At the very bottom of a picking robot, the customer's gripper bolts to this part, which a small reducer turns.

The datum is the reducer's output face; depths run down from it.
- Reducer output: 50 mm outside, six M5 threads 13 mm deep on a 21 mm circle, and a 5 mm hole at radius 19.
- A diamond locating pin goes between the two: 5 × 10 shank for this part, a collar 7 mm across and 2 mm thick, and a 5 × 5 head for the reducer's hole, relieved to two lands that lie across the radius.
- A lip seal for a 60 mm shaft runs on this part from 5.5 to 13.5 mm deep. The housing round it ends at 13.5 mm.
- Tool side: ISO 9409-1-50-4-M6.
- Loads: 15 kg, 72 N m peak, 300 rpm.
- Splashes and frequent wiping.
- 120 a year.

The part is round, wet and handled by customers, so I turn it from stainless 303 and leave it bare. The lip runs at 0.06 × π × 5 = 0.94 m/s, which is slow; wear of the unhardened neck is still to be tested.

The 60 mm neck passes through the seal and widens to 63 mm just below the housing. A 3 mm deep cup fits over the reducer's output and centres the flange. The pin then only sets the angle, and its collar lies sunk between the two faces.

The six screws must hide below the tool. They sit in the 31.5 mm tool pilot, which I bore 17 mm deep so that the heads leave 12 mm free. Peak torque asks 72 / 0.0105 / 6 = 1.1 kN of each. With 10 kN of preload in an M5 of class 12.9, friction of 0.12 just holds that; a stainless or 8.8 screw can't be drawn up so far.

The tool face has four M6 threads 10 mm deep and a 6 mm dowel hole.

CAD program (build123d, mm):

```python
"""Tool flange. Its face is ISO 9409-1-50-4-M6; the lip seal runs on its neck.
z points up, away from the tool; z = 0 lies 14.5 above the reducer's output face."""

import functools
import math
from types import SimpleNamespace
from build123d import *

PITCH = {2.5: 0.45, 3: 0.5, 4: 0.7, 5: 0.8, 6: 1, 8: 1.25, 10: 1.5, 12: 1.75, 16: 2}
CORE = {3: 2.5, 4: 3.3, 5: 4.2, 6: 5, 8: 6.8, 10: 8.5, 12: 10.2, 16: 14}
CLEAR = {4: 4.5, 5: 5.5, 6: 6.6, 8: 9, 10: 11, 12: 13.5}
POINT = 118
LEAD_IN = 0.5
DOWEL_ROOM = 2  # under a dowel's end
TOOL_REDUCER = SimpleNamespace(
    ratio=20, last_stage=4, flange=110, flange_t=4, bolts=100, bolt_count=8, bolt=4, pilot=80, pilot_l=13.5, body=90, body_l=56.5,
    output=50, output_z=23.5, bearing=(50, 65, 7), bearing_z=(5, -3), ring=60, stages=(-12, -22), gear_w=6, back_z=-23,
    input_bearing=(20, 32, 7), collet=32, collet_z=(-45, -33), clamp=4, shaft=14, shaft_z=-25.5, back_bolts=70, back_bolt=5)
PLATE_T = 18
BOSS_EDGE = 1
SEAL_D = 60
SEAL_LEAD = (1.5, 4)
FLANGE_D, FLANGE_LOW, FLANGE_STEP, FLANGE_TOP = 63, -52, -29, -11.5
FLANGE_BOLTS, FLANGE_THREAD_L, FLANGE_PILOT, FLANGE_PILOT_DEPTH, FLANGE_DOWEL = 50, 10, 31.5, 17, (6, 9)  # ISO 9409-1-50-4-M6
FLANGE_SCREW_CIRCLE, FLANGE_SCREWS, FLANGE_PIN_R, FLANGE_PIN_D = 21, 6, 19, 5
FLANGE_PIN_SHANK = 10
FLANGE_PIN_SEAT = (7.5, 2.2)
OUTPUT_Z = PLATE_T / 2 - TOOL_REDUCER.output_z
UP = (Align.CENTER, Align.CENTER, Align.MIN)
DOWN = (Align.CENTER, Align.CENTER, Align.MAX)
FLIP = Rot(180, 0, 0)


def point_length(d):
    return d / 2 / math.tan(math.radians(POINT / 2))


def turned(*corners):
    """A solid of revolution about z through (radius, z) corners."""
    with BuildPart() as solid:
        with BuildSketch(Plane.XZ):
            Polygon(*corners, align=None)
        revolve(axis=Axis.Z)
    return solid.part


@functools.cache
def drilled(d, depth):
    return turned((0, 0), (d / 2, 0), (d / 2, -depth), (0, -depth - point_length(d)))


def core_depth(d, depth):
    return depth + 3 * PITCH[d]


@functools.cache
def tapped(d, depth):
    """A blind thread, drilled three pitches deeper."""
    core, deep = CORE[d], core_depth(d, depth)
    return turned((0, 0), (d / 2, 0), (d / 2, -depth), (core / 2, -depth), (core / 2, -deep), (0, -deep - point_length(core)))


@functools.cache
def register(d, depth):
    """A flat-bottomed seat with its lead-in."""
    return turned((0, 0), (d / 2 + LEAD_IN, 0), (d / 2, -LEAD_IN), (d / 2, -depth), (0, -depth))


FLANGE_PIN_PLACE = Pos(FLANGE_PIN_R, 0, OUTPUT_Z - FLANGE_PIN_SEAT[1])

face, neck = FLANGE_D / 2, SEAL_D / 2
with BuildPart() as flange:
    add(turned((0, FLANGE_LOW), (face - BOSS_EDGE, FLANGE_LOW), (face, FLANGE_LOW + BOSS_EDGE), (face, FLANGE_STEP), (neck, FLANGE_STEP), (neck, FLANGE_TOP - SEAL_LEAD[1]), (neck - SEAL_LEAD[0], FLANGE_TOP), (0, FLANGE_TOP)))
    with Locations((0, 0, FLANGE_TOP)):
        add(register(TOOL_REDUCER.output, FLANGE_TOP - OUTPUT_Z), mode=Mode.SUBTRACT)
    with Locations(FLANGE_PIN_PLACE):
        Cylinder(FLANGE_PIN_SEAT[0] / 2, FLANGE_PIN_SEAT[1], align=UP, mode=Mode.SUBTRACT)
        add(drilled(FLANGE_PIN_D, FLANGE_PIN_SHANK + DOWEL_ROOM), mode=Mode.SUBTRACT)
    with PolarLocations(FLANGE_SCREW_CIRCLE / 2, FLANGE_SCREWS, 180 / FLANGE_SCREWS):
        Cylinder(CLEAR[5] / 2, -FLANGE_LOW, align=DOWN, mode=Mode.SUBTRACT)
    with Locations(Pos(0, 0, FLANGE_LOW) * FLIP):
        add(register(FLANGE_PILOT, FLANGE_PILOT_DEPTH), mode=Mode.SUBTRACT)
        with PolarLocations(FLANGE_BOLTS / 2, 4, 45):
            add(tapped(6, FLANGE_THREAD_L), mode=Mode.SUBTRACT)
        with Locations((FLANGE_BOLTS / 2, 0)):
            add(drilled(*FLANGE_DOWEL), mode=Mode.SUBTRACT)

result = flange.part
```
